- Holds the two flat chassis plates of a small classroom robot apart at one corner, and ties them together.
- The plates are 1.6 mm thick, with facing surfaces 33 mm apart. Each has a 3.2 mm hole on the post's axis.
- A motor mount stands on the lower plate beside the post. Its side is a flat face 2.85 mm from the post's axis.
- Worst load: 30 N straight down, from a hand on the corner.
- Pupils assemble it with a screwdriver and may take it apart many times.
- Dry rooms. 2,000 needed a year.

Repeated assembly calls for metal threads, so the post is free-cutting brass, turned from hexagon bar and nickel plated. The hexagon gives fingers or pliers a hold while the screw turns.

The motor mount sets the width. At 4.7 mm across flats, with a flat turned toward the mount, the gap is 2.85 − 2.35 = 0.5 mm. A 5.5 mm hexagon would leave only 0.1 mm.

Both ends are tapped M3, 6 mm deep. An M3 x 6 screw through the 1.6 mm plate engages 4.4 mm and can't bottom. The drill runs on 1.5 mm past the thread to give the tap room.

The wall outside the thread is 0.85 mm at the flats. Around the plate's 3.2 mm hole each end face bears on 19.1 − 8.0 = 11.1 mm², so 30 N presses it with 2.7 MPa. The length is the plates' 33 mm spacing.

The model, in CadQuery:

```python
"""Corner post."""

import math
import cadquery as cq

CORNER_POST_L = 33
CORNER_POST_AF = 4.7
THREAD_PITCH = {2: 0.4, 2.5: 0.45, 3: 0.5}
POST_THREAD = {2: 5.5, 2.5: 6, 3: 6}  # tapped depth


def post_drill_depth(thread):
    return POST_THREAD[thread] + 3 * THREAD_PITCH[thread]


flats = CORNER_POST_AF
length = CORNER_POST_L
thread = 3

core, depth = (thread - THREAD_PITCH[thread]) / 2, post_drill_depth(thread)
bore = (
    cq.Workplane("XZ")
    .polyline([(0, 0), (thread / 2, 0), (thread / 2, POST_THREAD[thread]), (core, POST_THREAD[thread]),
               (core, depth), (0, depth + core * math.tan(math.radians(31)))])
    .close()
    .revolve(360, (0, 0), (0, 1))
)
post = (
    cq.Workplane("XY")
    .polygon(6, flats / math.cos(math.radians(30)))
    .extrude(length)
    .cut(bore)
    .cut(bore.mirror("XY").translate((0, 0, length)))
)

result = post
```
